Design the left-hand end support for a rover arm's sideways slide. Taking the slide's lead screw as datum, the mounting wall lies 98 mm behind it, and two 1/4-20 screws come through the wall 18 mm below and 17 mm above its height. Two 20 mm guide rails, tapped 1/4-20 in their ends, lie 36 mm behind the lead screw and 33 mm above and below it. The lead screw's 8 mm end runs in a bushing 12 mm in diameter and 12 mm long with a 16 mm flange, 2 mm thick, toward the carriage, and on each side bear two thrust washers, each 16 mm in diameter and 1.6 mm thick. The carriage comes within 3 mm of this part. An end switch needs two 4-40 holes on the carriage side, 27 mm below datum, 29 and 38.5 mm from the wall. Hard digging puts 110 N m on the rails as a couple; the lead screw pushes with 225 N. One is needed.

The seats of rails and bushing must agree in position, so I mill them into one 6061-T6 plate from the carriage side in one set-up.

The plate is 16 mm thick. That is the bushing's 12 mm plus a recess 17 mm wide and 4 mm deep, which keeps flange and washers out of the carriage's way: 5.2 mm thick together, they stand out 1.2 mm, and the carriage stays 3 mm off. Each rail sits in a 3 mm deep pilot and is drawn in by a screw sunk 6.5 mm from the far side, which leaves 6.5 mm of metal under its head.

The foot on the wall is 82 mm high. When digging pushes the arm up, the bracket pivots on the foot's top edge, 50 mm above the lower screw, which then pulls with about 2 kN on a thread cut 14 mm deep.

A window lightens the middle. The limb above it, about 13 × 16 mm at its thinnest, carries the upper rail's 110 N m / 66 mm = 1.7 kN, or 8 MPa.

The part in FreeCAD (millimetres):

```python
"""Bearing bracket."""

import math

import FreeCAD as App
import Part
from FreeCAD import Vector

HEAVY = dict(d=6.35, pitch=1.27, core=5.1, clear=6.8, bore=10.5)  # 1/4-20
LIGHT = dict(d=2.84, pitch=0.635, core=2.25)  # 4-40
BREAK = 0.3  # lead-in chamfer of the rails' pilots
BAY_FRONT = -276
BRACKET_T = 16
BRACKET_Z = 280
BRACKET_SCREWS = (32, 67)
RAIL_Y = -338
RAIL_Z = 330
RAIL_PITCH = 66
RAIL_D = 20
PILOT = 3
CROSS_SCREW_Y = -374
JOURNAL_SEAT = 12
BEARING_SINK = 4
SWITCH_SCREWS = (-29, -38.5)
SWITCH_Z = 23
X = Vector(1, 0, 0)
Y = Vector(0, 1, 0)


def both(half):
    return -half, half


def hole(part, d, at, along, depth):
    return part.cut(Part.makeCylinder(d / 2, depth, at, along))


def bore(part, d, at, along, depth):
    """A seat or pilot with a lead-in chamfer."""
    r = d / 2
    part = part.cut(Part.makeCone(r + BREAK, r, BREAK, at, along))
    return hole(part, d, at + along * BREAK, along, depth - BREAK)


def counterbore(part, size, at, along, depth, through):
    part = hole(part, size["clear"], at, along, through)
    return hole(part, size["bore"], at, along, depth)


def tapped(part, size, at, along, depth):
    """A blind thread; its tap drill runs two pitches further and ends in its point."""
    floor = depth + 2 * size["pitch"]
    part = hole(part, size["d"], at, along, depth)
    part = hole(part, size["core"], at, along, floor)
    return part.cut(Part.makeCone(size["core"] / 2, 0, 0.18 * size["core"], at + along * floor, along))


def outline(x, corners):
    """A face across the X axis through corners (y, z) or (y, z, radius)."""
    points, arcs = [Vector(x, c[0], c[1]) for c in corners], []
    for k, corner in enumerate(corners):
        p = points[k]
        if len(corner) > 2:
            a = (points[k - 1] - p).normalize()
            b = (points[(k + 1) % len(points)] - p).normalize()
            half = a.getAngle(b) / 2
            run = corner[2] / math.tan(half)
            middle = (a + b).normalize() * (corner[2] / math.sin(half) - corner[2])
            arcs.append((p + a * run, p + middle, p + b * run))
        else:
            arcs.append((p,))
    edges = []
    for arc, following in zip(arcs, arcs[1:] + arcs[:1]):
        if len(arc) == 3:
            edges.append(Part.Arc(*arc).toShape())
        if (arc[-1] - following[0]).Length > 1e-5:
            edges.append(Part.LineSegment(arc[-1], following[0]).toShape())
    return Part.Face(Part.Wire(edges))


def pad(x, corners, thickness):
    """Extrudes a list of corners along X."""
    return outline(x, corners).extrude(X * thickness)


RAILS = [(RAIL_Y - BAY_FRONT, RAIL_Z - BRACKET_Z + z) for z in both(RAIL_PITCH / 2)]
CROSS_AXIS = (CROSS_SCREW_Y - BAY_FRONT, RAIL_Z - BRACKET_Z)


def bracket_body(s):
    """The origin lies on the mounting wall, at the bracket's lower edge, 98 mm behind the lead screw and 50 mm below it; s is the side on which the carriage runs."""
    half = BRACKET_T / 2
    part = pad(-half, [(0, 0), (0, 82), (-10, 82, 8), (-40, 100, 6), (-76, 100, 12), (-120, 66, 16), (-120, 34, 16), (-76, 0, 12)], BRACKET_T)
    part = part.cut(pad(-half, [(-21, 31, 5.5), (-21, 74, 5.5), (-42, 84, 5.5), (-52, 68, 5.5), (-76, 68, 5.5), (-76, 32, 5.5)], BRACKET_T))
    for y, z in RAILS:
        part = bore(part, RAIL_D + 0.05, Vector(s * half, y, z), X * -s, PILOT)
        part = counterbore(part, HEAVY, Vector(-s * half, y, z), X * s, 6.5, BRACKET_T)
    for z in BRACKET_SCREWS:
        part = tapped(part, HEAVY, Vector(0, 0, z), Y * -1, 14)
    for y in SWITCH_SCREWS:
        part = tapped(part, LIGHT, Vector(s * half, y, SWITCH_Z), X * -s, 8)
    return part


bracket = bracket_body(-1)
bracket = hole(bracket, JOURNAL_SEAT, Vector(-BRACKET_T / 2, *CROSS_AXIS), X, BRACKET_T)
bracket = hole(bracket, 17, Vector(-BRACKET_T / 2, *CROSS_AXIS), X, BEARING_SINK)  # the bushing's flange and the thrust washers lie clear of the carriage

result = bracket
Part.show(result)
```
